A pair of inset cupboard doors closes under a flat ceiling, drawn in by sprung hinges. A block behind their upper edges has to stop both of them flush with the cabinet.

- The doors meet at the centre line with a 2 mm gap. Their upper edges hang 3 mm below the ceiling.
- Self-adhesive rubber bumpers, 8 across and 2 high, sit between block and doors, 40 each side of the centre.
- The ceiling has two pilots 13 deep, 25 each side of the centre and 14 behind the doors' back faces, for 3.5 x 25 countersunk screws.
- Load: repeated knocks from closing doors of about 3 kg.
- It is hidden when the doors are shut, in a steamy kitchen.
- Each cabinet has two pairs of doors: 10,000 blocks a year.

Repeated knocks near the ends of a small block call for solid wood, so this is beech, sawn from planed strip and drilled in a jig. A plain rectangular section means the saw cut is the only shaping.

The height comes from the bumper. The doors overlap only the part of the block that hangs more than 3 mm below the ceiling. At 14 mm high that is 11 mm, so an 8 mm bumper fits with 1.5 mm to spare above and below. The same 14 mm leaves 11 mm of a 25 mm screw for the ceiling, inside its 13 mm pilot.

The block is 24 mm deep. With its front 2 mm behind the doors, for the bumpers, the screws fall on its middle line. It is 100 mm long, so the bumpers at 40 mm sit fully on its face and the screws stand 25 mm from the ends, where the beech won't split. The heads are countersunk flush.

The part in CadQuery (millimetres):

```python
"""Door stop.

The origin is the middle of the lower rear edge: the face at z = 14 lies against the ceiling, and the one at y = -24 looks at the doors.
"""

import cadquery as cq

STOP_L, STOP_W, STOP_T, STOP_SCREW_X = 100, 24, 14, 25
SCREW_D = 3.5
SCREW_CLEAR = 3.8
HANDS = (-1, 1)

stop = (
    cq.Workplane("XY", origin=(0, -STOP_W / 2, 0))
    .box(STOP_L, STOP_W, STOP_T, centered=(True, True, False))
    .faces("<Z")
    .workplane(origin=(0, -STOP_W / 2, 0))
    .pushPoints([(s * STOP_SCREW_X, 0) for s in HANDS])
    .cskHole(SCREW_CLEAR, 2 * SCREW_D, 90)
)

result = stop
```
